We need the hub that carries the friction disc of a motor's holding brake. Zero is the shaft's shoulder, 39.9 mm across. From there the shaft is 29.97 mm, with an 8 x 7 x 18 mm key centred at 11 mm and a groove for a retaining ring that starts at 22 mm.

The disc lies between 8.8 and 13.8 mm. Its hexagonal hole is 54.3 mm across flats with 6 mm corner radii, and it must slide freely along the hub. The hub turns inside an armature with a 63 mm bore. It passes 26 N m at standstill and spins at up to 3,000 rpm.

At assembly the disc comes on blind from the far end, at any angle and up to 1 mm off centre. Yearly need: 5,000.

The blind assembly shapes this hub. Its far end is a round nose of 50 mm, which enters the 54.3 mm hole with over 2 mm to spare on each side, whatever the angle. A 35 degree cone then leads up to the hexagon, and turning the shaft lets it slip in.

The hexagon is 54 mm across flats. With its 6 mm corners it measures 60.5 mm, which clears the 63 mm armature. It is full from 7 to 14.5 mm from the shoulder, so it covers the whole disc. The first 7 mm is a 44 mm neck, and the hub is 22 mm long to fill the space up to the retaining ring.

Hexagon, nose and keyway are pressed in one stroke and sintered, which saves milling them. Only the bore is ground, to H7. The key carries 26 / 0.015 = 1,730 N on about 32 mm², or 54 MPa.

The part in build123d (millimetres):

```python
"""Brake hub. z = 0 is the end of its nose, and z runs toward the shaft's shoulder, which lies at z = 22."""

import math
from build123d import *

DRAFT = 1.5  # degrees, a default that no wall of this hub uses
LEAD_IN = 0.5
KEY_W = 8
KEYWAY_H = 3.3
HUB_SEAT_D = 30
HUB_L = 22
HUB_AF = 54
HUB_CORNER_R = 6
HUB_HEX_L = 15
HUB_NECK_D = 44
HUB_NOSE_D, HUB_NOSE_ANGLE = 50, 35  # the round nose enters the disc at any angle and up to 2 off centre; the disc comes on up to 1 off


def lean(length, degrees=DRAFT):
    """How far a drafted wall leans over a length."""
    return length * math.tan(math.radians(degrees))


def half_section(points):
    """The face of (radius, z) points that a round piece is revolved from; a third number rounds that corner."""
    face = Face(Wire.make_polygon([p[:2] for p in points]))
    for r, z, radius in (p for p in points if len(p) == 3):
        face = face.fillet_2d(radius, face.vertices().sort_by_distance((r, z, 0))[:1])
    return Plane.XZ * face


def keyway_sketch(bore, angle=0.0, play=0.0):
    """A hub's DIN 6885 keyway, turned from +y by an angle."""
    with BuildSketch() as keyway:
        Rectangle(KEY_W + play, bore / 2 + KEYWAY_H, rotation=angle, align=(Align.CENTER, Align.MIN))
    return keyway.sketch


UP = (Align.CENTER, Align.CENTER, Align.MIN)


def bore_lead_ins(bore, length, land=0.0):
    """Half sections of the chamfers at both mouths of a bore; a pressed chamfer ends in a land."""
    r, deep = bore / 2 + LEAD_IN, LEAD_IN - land
    return [half_section([(0, z), (r, z), (r - deep, z + way * deep), (0, z + way * deep)]) for z, way in ((0, 1), (length, -1))]


def hub_hexagon(play=0.0):
    with BuildSketch() as hexagon:
        RegularPolygon((HUB_AF + play) / 2, 6, major_radius=False, rotation=30)
        fillet(hexagon.vertices(), HUB_CORNER_R)
    return hexagon.sketch


bore = HUB_SEAT_D

with BuildPart() as hub:
    extrude(hub_hexagon(), HUB_HEX_L)
    Cone(HUB_NOSE_D / 2, HUB_NOSE_D / 2 + lean(HUB_HEX_L, HUB_NOSE_ANGLE), HUB_HEX_L, align=UP, mode=Mode.INTERSECT)
    Cylinder(HUB_NECK_D / 2, HUB_L, align=UP)
    with BuildSketch():
        Circle(bore / 2)
        add(keyway_sketch(HUB_SEAT_D))
    extrude(amount=HUB_L, mode=Mode.SUBTRACT)
    revolve(bore_lead_ins(HUB_SEAT_D, HUB_L, 0.1)[1], Axis.Z, mode=Mode.SUBTRACT)

result = hub.part
```
